Lower support for a fixed gear pin in a small servo.
- Datum: underside of the nylon plate that holds it. The motor lies against that face, so the seat must keep a 0.4 mm floor.
- The plate has a ring 7.6 mm across round the pin, up to 2.6 mm.
- Pin: hardened steel, 1.99 mm, with a 0.3 mm chamfer at its lower end, slipped in by hand from above. It stands on the seat's floor and is lifted out for service.
- A hardened steel gear turns on the pin at up to 5,100 rpm. Its underside runs at 2.8 mm and must not touch the plate.
- Side load from the pin: 200 N at stall, about a third of that for long periods.
- Greased, up to about 90 C.
- 10,000 a year.

The pin's 200 N would work a small hole in nylon loose, and the gear needs a thrust face, so a metal sleeve does both jobs. Brass C360 turns quickly from bar and runs well against greased hardened steel.

Its length is given by floor and gear: 2.8 - 0.4 = 2.4 mm, of which 0.2 mm stands above the plate. At 5 mm across it leaves 1.3 mm of nylon round it, and spreads the load, above its own 0.2 mm chamfer, to 200 / (5 x 2) = 20 MPa. Inside, above the pin's chamfer, the mean pressure is 200 / (1.99 x 1.98) = 51 MPa.

The outside is knurled and pressed to the seat's floor, with a 0.2 mm chamfer to start it. The bore is reamed to 2 mm, so the pin slips in with 0.01 mm of play. Both ends are countersunk to 2.25 mm, and the bush can be reamed or entered from either side.

CAD program (CadQuery, mm):

```python
"""Bush for the fixed pin. Knurled, and pressed to the floor of its seat; its top is the gear's thrust face.

z = 0 is the seat's floor, 0.4 mm above the plate's underside.
"""

import cadquery as cq

BEVEL = 0.2
LONG_SINK_D = 2.25
BUSH_D = 5
DECK_BUSH_BORE_D = 2
DECK_BUSH_L = 2.4

bush = cq.Workplane("XY").circle(BUSH_D / 2).extrude(DECK_BUSH_L)
bush = bush.faces("<Z").edges().chamfer(BEVEL)

# A pin's hole, countersunk at both ends.
bush = bush.faces(">Z").workplane().hole(DECK_BUSH_BORE_D)
bush = bush.edges(cq.selectors.RadiusNthSelector(0)).chamfer((LONG_SINK_D - DECK_BUSH_BORE_D) / 2)

result = bush
```
